Design the frame that closes the dry space round the Peltier modules of a DNA-copying instrument. It sits on a heat sink, and a sample block stands up through it. Heights are from the sink's top face, in mm, all centred.

- Sink: 128 x 160. A rubber gasket lies in its groove, 93 x 129 inside and 99 x 135 outside, standing 0.75 proud.
- Block: 74 x 110, with a brim of 87 x 124 whose top is at 6.7. A gasket on the brim, 3 thick and 4.7 wide at the sides, must be pressed to 2.25; it pushes back with 1.4 kN over 1,550 mm².
- Wires run beside the brim, out to 45.7 from the centre across and 64 lengthwise.
- Two locating pins, 4 in diameter with 6 x 2 collars on the sink, stand 22 forward of centre and 74.5 to each side; keep them from rising.
- Room above: 11.5 high, or 14 within 103.4 x 141.
- Block at 4 to 100 °C, condensate, 70% ethanol. 1,200 a year.

The retainer holds 1.4 kN for years beside a block at up to 100 °C, in damp air. PPS with 40% glass creeps little and is not attacked by hot water, as PBT would be. It is injection moulded.

Its flat base, 128 x 160 x 4.5 mm, seats directly on the sink. That contact, not the screws' tightness, sets the squeeze of both gaskets: the lip's underside lies at 8.95 mm, 2.25 mm above the brim.

The cavity is 93 x 129 mm, which leaves 2.5 to 3 mm beside the brim for wires. The lip is 3 mm thick. At its sides, where the gasket is 4.7 mm wide, it bends with 0.9 x 4.7 x 6.7 / (3² / 6) = 19 MPa. Its 74.6 x 110.6 mm opening clears the block by 0.3 mm. The top ends at 11.95 mm, where it is narrow enough for the higher room.

Eight screws outside the gasket groove share the upper gasket's 1.4 kN, 175 N each. Two recesses shut the pins' collars in.

The part in build123d (millimetres):

```python
"""Retainer."""

from math import radians, tan
from build123d import *

DRAFT = 1
COLLAR_T = 2
SINK_L = 128
SINK_W = 160
PAD_T = 0.2
PELTIER_T = 3.8
SQUEEZED = 2.25
BLOCK_W = 74
BLOCK_L = 110
BRIM_T = 2.5
DRY_W, DRY_L, RETAINER_T, LIP_T = 93, 129, 4.5, 3
LOCATOR_X = -22
LOCATOR_Y = 74.5
LOCATOR_COLLAR = 6
STACK = PELTIER_T + 2 * PAD_T
LIP_Z = STACK + BRIM_T + SQUEEZED
BACK = (1, 0, 0)
UP = (0, 0, 1)
DOWN = (0, 0, -1)
STAND = (Align.CENTER, Align.CENTER, Align.MIN)
CUT = Mode.SUBTRACT


def grid(place, dx, dy, nx=2, ny=2):
    return [place * Pos(dx * (i - (nx - 1) / 2), dy * (j - (ny - 1) / 2)) for i in range(nx) for j in range(ny)]


FLIP = Rot(180, 0, 0)
LOCATORS = grid(Pos(LOCATOR_X, 0), 0, 2 * LOCATOR_Y, 1)
CLAMP_SCREWS = grid(Pos(0, 0, RETAINER_T), 111, 61.75, 2, 3) + grid(Pos(0, 0, RETAINER_T), 0, 148, 1)


def pad(w, l, z0, z1, r=0, draft=0, at=(Pos(),), mode=Mode.ADD):
    """A rectangle at z0, extruded to z1; draft narrows it on the way."""
    with BuildPart() as one:
        with BuildSketch(Plane((0, 0, z0), BACK, UP if z1 > z0 else DOWN)):
            RectangleRounded(w, l, r) if r else Rectangle(w, l)
        extrude(amount=abs(z1 - z0), taper=draft)
    add([p * one.part for p in at], mode=mode)


def peg(d, z0, z1, draft=0, at=(Pos(),), mode=Mode.ADD):
    """A circle at z0, extruded to z1; draft narrows it on the way."""
    h = abs(z1 - z0)
    with Locations(*[p * Pos(0, 0, z0) * (Pos() if z1 > z0 else FLIP) for p in at]):
        Cone(d / 2, d / 2 - h * tan(radians(draft)), h, align=STAND, mode=mode) if draft else Cylinder(d / 2, h, align=STAND, mode=mode)


def holes(d, places, depth=7):
    peg(d, 0, -depth, at=places, mode=CUT)


with BuildPart() as retainer:
    pad(SINK_L, SINK_W, 0, RETAINER_T, 4, DRAFT)  # seats on the sink, which sets the squeeze of both gaskets
    pad(DRY_W + 7.5, DRY_L + 9, RETAINER_T, LIP_Z + LIP_T, 5, DRAFT)
    pad(DRY_W, DRY_L, 0, LIP_Z, 2.5, DRAFT, mode=CUT)
    pad(BLOCK_W + 0.6, BLOCK_L + 0.6, LIP_Z, LIP_Z + LIP_T, 4, mode=CUT)
    holes(4.8, CLAMP_SCREWS + [Pos(0, 0, RETAINER_T) * p for p in LOCATORS])
    peg(LOCATOR_COLLAR + 0.8, 0, COLLAR_T + 0.2, DRAFT, LOCATORS, CUT)  # shuts the pins' collars in

result = retainer.part
```
